A sweeper's roller brush is changed through an arch in the side wall of its chamber, and this part closes that arch against dust and thrown stones while the roller's 25 mm shaft runs through it. Take the shaft's working axis as datum. The shaft swings about a pivot 235 mm ahead and 75 mm above, 14° up and 10° down. The arch has a radius of 157 mm about a point 3 mm above the axis, and is open to the bottom. M6 nuts in the wall lie 176 mm from that point, at 45°, 85° and 125° up from the rearward direction. A rubber flap hangs on the outside by three M4 screws, 80 mm below the axis, one 2.5 mm ahead of it and the others 140 mm to each side. The paving is 150 mm below. Each machine has two, so make 400 a year.

The cover has to come off for a roller change, so it is a separate plate on three screws: 3 mm S235, laser cut and powder coated.

At 343 × 280 mm it laps the arch by 13 mm in front, 16 mm behind and 30 mm at the top. Its lower edge stays 60 mm above the paving, and the flap closes the rest.

The shaft moves 59 mm up and 40 mm down on an arc. Two straight slots that meet at the working position follow it closely enough. They are 39 mm wide, which leaves 7 mm on each side of the shaft at the working position and at both ends. Below the slot about 31 mm of plate remains, so the lower edge is unbroken and can carry the flap.

The plate alone doesn't keep dust and stones in: at work the slots stand open 39 mm wide, 66 mm high above the shaft and 47 mm below it. So a strip of stiff nylon brush with 20 mm of pile runs along each side of the slots, from end to end. Its back lies along the slot's edge, 19.5 mm from the middle, so the bristles meet there and part for the shaft. Each strip is about 142 mm long and bent by 12° at the working position, where the slots meet. The strips are bonded to the inner face after coating. In the program that face is y = 0 for the right cover and y = 3 for the left, so the same plate gets its strips and flap nuts on opposite faces: 200 of each hand a year. They are 6 mm thick, which leaves 3 mm to the roller, as it begins 9 mm from that face. The bristles wear on the turning shaft, so they are looked at whenever the roller is changed.

The three flap holes are 5.4 mm, for pressed-in M4 nuts. A worn flap can then be changed from outside with one key.

CAD program (CadQuery, mm):

```python
"""Chamber cover. X runs rearward and Z up from the paving; the shaft's working axis lies at x = 925, z = 150."""

import math
import cadquery as cq

SHEET = 3
CLEAR = {3: 3.4, 4: 4.5, 5: 5.5, 6: 6.6, 8: 9, 10: 11, 12: 13.5}  # clearance holes, ISO 273
CLINCH = {4: (5.4, 7.9, 2), 5: (6.4, 8.7, 2), 6: (8.7, 11, 4)}  # self-clinching nuts for sheet: hole, body, height
ROLLER = (925, 150)
ROLLER_PIVOT = (690, 225)
ROLLER_LIFT = 14
ROLLER_DIP = 10
ARCH = (ROLLER[0], 153)
ARCH_REACH = 157
HOOD_X = 755
THROAT_X = 1090
SHAFT_D = 25
SIDE_FLAP_Z = 70
SIDE_FLAP_SCREWS = (-140, 0, 140)


def sin(angle):
    return math.sin(math.radians(angle))


def cos(angle):
    return math.cos(math.radians(angle))


def slot(a, b, width):
    along = (b[0] - a[0], b[1] - a[1])
    return (
        cq.Workplane("XZ")
        .center((a[0] + b[0]) / 2, (a[1] + b[1]) / 2)
        .slot2D(math.hypot(*along) + width, width, math.degrees(math.atan2(along[1], along[0])))
        .extrude(-SHEET)
    )


def holes(centres, d):
    return cq.Workplane("XZ").pushPoints(centres).circle(d / 2).extrude(-SHEET)


def swung(point, pivot, angle):
    """A point (x, z) after a turn that raises what lies behind the pivot."""
    x, z = point[0] - pivot[0], point[1] - pivot[1]
    return (pivot[0] + x * cos(angle) - z * sin(angle), pivot[1] + x * sin(angle) + z * cos(angle))


SIDE_FLAP_X = (HOOD_X + THROAT_X) / 2
ARCH_SCREWS = [(ARCH[0] + (ARCH_REACH + 19) * cos(a), ARCH[1] + (ARCH_REACH + 19) * sin(a)) for a in (45, 85, 125)]

part = (
    cq.Workplane("XY", origin=(HOOD_X, 0, 60))
    .box(THROAT_X + 8 - HOOD_X, SHEET, 340 - 60, centered=False)
    .edges("|Y and <Z").fillet(5)
    .edges("|Y and >Z and >X").fillet(100)
    .edges("|Y and >Z and <X").fillet(130)
)
for a in (-ROLLER_DIP, ROLLER_LIFT):
    part = part.cut(slot(ROLLER, swung(ROLLER, ROLLER_PIVOT, a), SHAFT_D + 14))  # brush strips bonded to the inner face close them; they aren't drawn
part = part.cut(holes(ARCH_SCREWS, CLEAR[6]))
part = part.cut(holes([(SIDE_FLAP_X + x, SIDE_FLAP_Z) for x in SIDE_FLAP_SCREWS], CLINCH[4][0]))

result = part
```
